The tail of a tracked cart's 15 mm steel side wall is a fork that holds the track's idler, and its upper prong, 134 to 170 mm above the floor, needs stiffening against a track pull that bends it sideways with 1.1 kN m about a vertical axis. Measured forward from the tail's rear end, the hull's rear wall stands at 108 to 118 mm and may be notched, and the rear face of a cross rib stands at 250 mm; inboard of the side wall there are 30 mm free before the battery box, between the idler's foot at a height of 145 mm and the box's underside at 176. The cart works in wet grit, and 240 of these are needed a year.

The prong alone has a section modulus of 35.8 × 15²/6 = 1,340 mm³, so 1.1 kN m would put 820 MPa in it. It needs depth sideways, and the free space is inboard.

I use a plain bar of S355, 28 wide and 20 high, welded along the wall with its top level with the prong's. Together they have about 7,070 mm³, which brings the stress to 156 MPa. The bar leaves 2 mm to the battery box and 5 mm to the idler's foot.

It is 240 mm long. It starts 10 mm from the tail's end, passes through the rear wall and ends on the cross rib, so the moment goes into the hull and doesn't stop at the rear wall. Four straight edges are all that this needs, so it is laser-cut from 20 mm plate, with no machining and no holes.

The model, in CadQuery:

```python
"""Stringer. From the tail, through the rear wall, to the rear rib; y = 0 is its middle.

x points forward, with the tail's rear end at x = -355; z = 0 is the bar's underside, 150 above the floor.
"""

import cadquery as cq

STRINGER_X, STRINGER_W, STRINGER_T = -345, 28, 20  # stiffens the fork's upper prong against the track's pull
REAR_RIB_X = -100
RIB_T = 10

end = REAR_RIB_X - RIB_T / 2
stringer = (
    cq.Workplane("XY")
    .box(end - STRINGER_X, STRINGER_W, STRINGER_T, centered=(False, True, False))
    .translate((STRINGER_X, 0, 0))
)

result = stringer
```
